- Job: one of three uprights of a floor-standing robot. It carries a vertical guide and a shared top plate.
- Datum: centre of the lower end, 20 mm above the floor. The top plate's underside is 1,100 mm higher.
- Top plate: four M8 screws in a row, at 15 and 45 mm either side of the centre.
- Below: two levelling feet with M8 studs at ±45 mm, and an end plate screwed on at ±15 mm.
- Inner face: guide supports with 8 mm wide tongues and M5 screws at ±15 and ±45 mm, near heights 535 and 806 mm. Their height must be adjustable.
- Inner face, 48 mm up: a 60 x 40 mm base arm butts on, held by two M8 screws at ±15 mm. These can only be tightened from the outer side.
- Load: up to 624 N square to the inner face, at the guide.
- Dry indoor air. 60 a year.

The supports want four straight fixing lines 30 mm apart, adjustable in height. A 120 x 40 mm T-slot profile has them already: four 8 mm slots on each wide face take the tongues and the slot nuts. So the column is 6063-T6 profile, sawn to 1,100 mm and anodised, with no long faces to machine.

The profile's four cores also lie at ±15 and ±45 mm. They are 6.8 mm across, the tapping size for M8, and are threaded 24 mm deep at the top and 22 mm at the bottom.

The arm's screws have their heads inside the inner slots, where no key can reach them from the front. Two 6.5 mm holes, 48 mm up, join the inner and outer slots, so a long key passes through the column from outside. These holes and the threads are made in a jig.

The model, in CadQuery:

```python
"""Column."""

import cadquery as cq

PROFILE_T, SLOT_PITCH, CORE_D = 40, 30, 6.8
SLOT_W, LIP, CAVITY_W, CAVITY_DEPTH, SLOT_DEPTH, FLOOR_W = 8.2, 3, 16.5, 5.5, 9, 9.5
PROFILE_R = 2
VOID = [(4.95, 18.2), (4.95, 13.75), (9.5, 9.2), (13, 9.2), (13, 5.8), (9.2, 2)]  # a quarter of a chamber
CORNER_VOID, CORNER_WALL = (3, 8), 2  # the light series has hollow corners
COLUMN_W = 120
COLUMN_L = 1100
COLUMN_Z = 20
INNER, OUTER = SLOT_PITCH / 2, SLOT_PITCH * 1.5  # slots and cores
ARM_Z = 48
ARM_MID = ARM_Z + PROFILE_T / 2
KEY_HOLE = 6.5  # for the key that tightens an arm's screws


def slot_outline():
    """A T-slot whose mouth lies on y = 0 and opens toward +y."""
    half = [(SLOT_W / 2, 1), (SLOT_W / 2, -LIP), (CAVITY_W / 2, -LIP), (CAVITY_W / 2, -CAVITY_DEPTH), (FLOOR_W / 2, -SLOT_DEPTH)]
    return [(-x, y) for x, y in half] + half[::-1]


def profile(width, length):
    """A length of T-slot profile, centred, its width along x."""
    count = width // SLOT_PITCH
    half = [(x, -y) for x, y in VOID] + VOID[::-1]
    slot = cq.Workplane("XY").polyline(slot_outline()).close().extrude(length)
    chamber = cq.Workplane("XY").polyline(half + [(-x, -y) for x, y in half]).close().extrude(length)
    corners = (
        cq.Workplane("XY")
        .rarray(width - 2 * CORNER_WALL - CORNER_VOID[0], PROFILE_T - 2 * CORNER_WALL - CORNER_VOID[1], 2, 2)
        .rect(*CORNER_VOID)
        .extrude(length)
        .edges("|Z")
        .fillet(1)
    )

    body = (
        cq.Workplane("XY")
        .box(width, PROFILE_T, length, centered=(True, True, False))
        .edges("|Z")
        .fillet(PROFILE_R)
        .cut(corners)
    )
    for turn, reach, slots in ((0, PROFILE_T, count), (180, PROFILE_T, count), (90, width, 1), (270, width, 1)):
        for k in range(slots):
            place = ((k - (slots - 1) / 2) * SLOT_PITCH, reach / 2, 0)
            body = body.cut(slot.translate(place).rotate((0, 0, 0), (0, 0, 1), turn))
    for k in range(count - 1):
        body = body.cut(chamber.translate(((k - (count - 2) / 2) * SLOT_PITCH, 0, 0)))
    cores = [((k - (count - 1) / 2) * SLOT_PITCH, 0) for k in range(count)]
    return body.cut(cq.Workplane("XY").pushPoints(cores).circle(CORE_D / 2).extrude(length))


CORES = [(x, 0) for x in (-OUTER, -INNER, INNER, OUTER)]

# M8 threads in the ends of the cores
top_threads = cq.Workplane("XY", origin=(0, 0, COLUMN_L)).pushPoints(CORES).circle(8 / 2).extrude(-24)
bottom_threads = cq.Workplane("XY").pushPoints(CORES).circle(8 / 2).extrude(22)

# key holes, from slot floor to slot floor
key_holes = (
    cq.Workplane("XZ")
    .pushPoints([(x, ARM_MID - COLUMN_Z) for x in (-INNER, INNER)])
    .circle(KEY_HOLE / 2)
    .extrude(PROFILE_T / 2 - SLOT_DEPTH, both=True)
)

column = profile(COLUMN_W, COLUMN_L).cut(top_threads).cut(bottom_threads).cut(key_holes)

result = column
```
